In each of a robot's four wheel drives this ring keeps two 6004 ball bearings (20 × 42 × 12) apart on a 20 mm axle, so that a lock nut can clamp their inner rings into one stack with about 5 kN; 400 are needed a year. Taking the axle's shoulder as datum, the bearings occupy 0 to 12 and 20 to 32, their inner rings are 27 across at the faces, and the ring turns with the axle at 75 rpm, behind a lip seal that may let in some damp with age.

The length is the function: 8 mm between the bearings, with both faces parallel, or the clamped rings would tilt. It is therefore turned from tube, parted off, and then faced to length.

The bore is 20.1, so that it slides over the axle. The outside is 26, half a millimetre inside the edge of the 27 mm inner rings, so that it cannot touch the seals or the outer rings, which stand still. Chamfers of 0.3 keep burrs off the bearing faces. The bearings' own corners, of at least 0.6 at the bore, take a little more, so that contact runs from 21.2 to 25.4 across. That is about 154 mm², and 5 kN then presses with about 33 MPa, far below the steel's yield.

Stainless 303 machines freely and needs no plating, which would alter the length, and it does not rust if the seal lets damp in.

CAD program (build123d, mm):

```python
"""Axle spacer. z = 0 is its face on the first bearing, 12 from the axle's shoulder; WHEEL_BEARING_Z counts from a zero 28 before that shoulder."""

from build123d import *

WHEEL_BEARING, WHEEL_BEARING_Z = (20, 42, 12), (28, 48)  # 6004
SPACER_D = 26


def half_section(points):
    """The sketch of a turned piece, from corners (diameter, z) or (diameter, z, chamfer)."""
    flat = [Vector(p[0] / 2, p[1]) for p in points]
    outline = []
    for k, (p, corner) in enumerate(zip(points, flat)):
        ways = [(flat[(k + s) % len(flat)] - corner).normalized() for s in (-1, 1)]
        outline += [corner + way * p[2] for way in ways] if len(p) > 2 else [corner]
    with BuildSketch(Plane.XZ) as section:
        with BuildLine():
            Polyline(*outline, close=True)
        make_face()
    return section.sketch


def turned(*points, mode=Mode.ADD):
    revolve(half_section(points), Axis.Z, mode=mode)


length = WHEEL_BEARING_Z[1] - WHEEL_BEARING_Z[0] - WHEEL_BEARING[2]
with BuildPart() as spacer:
    turned((WHEEL_BEARING[0] + 0.1, 0, 0.3), (SPACER_D, 0, 0.3), (SPACER_D, length, 0.3), (WHEEL_BEARING[0] + 0.1, length, 0.3))

result = spacer.part
```
